- Closes the gap where a water fitting comes out through a chiller's case.
- The fitting is a plain steel round, 16 mm in diameter.
- It passes the middle of a 19 mm hole. Two such holes are in a 3 mm plastic cover, two in 1 mm steel sheet; one part should serve all four.
- It is pushed on by hand from outside, over the fitting's M16 or smaller end, and comes off again for service.
- The fitting may be as cold as −20 °C or as hot as 100 °C, and drips run down it.
- Fitting and case are not perfectly aligned.
- 6,000 a year.

One part for two wall thicknesses means it cannot clip behind the panel. It holds on the fitting instead: the bore is 15.6 mm on a 16 mm round, so the rubber stretches and grips.

EPDM stays elastic over the whole range from −20 to 100 °C and stands water and glycol. It also gives way where fitting and hole are a little out of line.

A 19 mm neck, 3 mm long, fills the hole. It ends level with the back of the plastic cover and stands 2 mm through the steel sheet, where nothing is in its way. A 23 mm flange, 2.5 mm thick, laps the hole's edge by 2 mm all round and turns drips away. Its outer edge is rounded by 1.5 mm.

The shape has no undercut, so it leaves a simple two-part mould.

CAD program (FreeCAD, mm):

```python
"""Collar."""

import FreeCAD as App
import Part
from FreeCAD import Vector

NOZZLE_D = 16
COLLAR_NECK = 19


def rim(shape, z):
    """The outermost circle at height z."""
    circles = [e for e in shape.Edges
               if isinstance(e.Curve, Part.Circle) and abs(e.CenterOfMass.z - z) < 0.01]
    return max(circles, key=lambda e: e.Curve.Radius)


collar = Part.makeCylinder(23 / 2, 2.5)
collar = collar.makeFillet(1.5, [rim(collar, 2.5)])
neck = Part.makeCylinder(COLLAR_NECK / 2, 3, Vector(0, 0, -3))
collar = collar.fuse(neck).removeSplitter()
hole = Part.makeCylinder((NOZZLE_D - 0.4) / 2, 7.5, Vector(0, 0, -4))
collar = collar.cut(hole)

result = collar
Part.show(result)
```
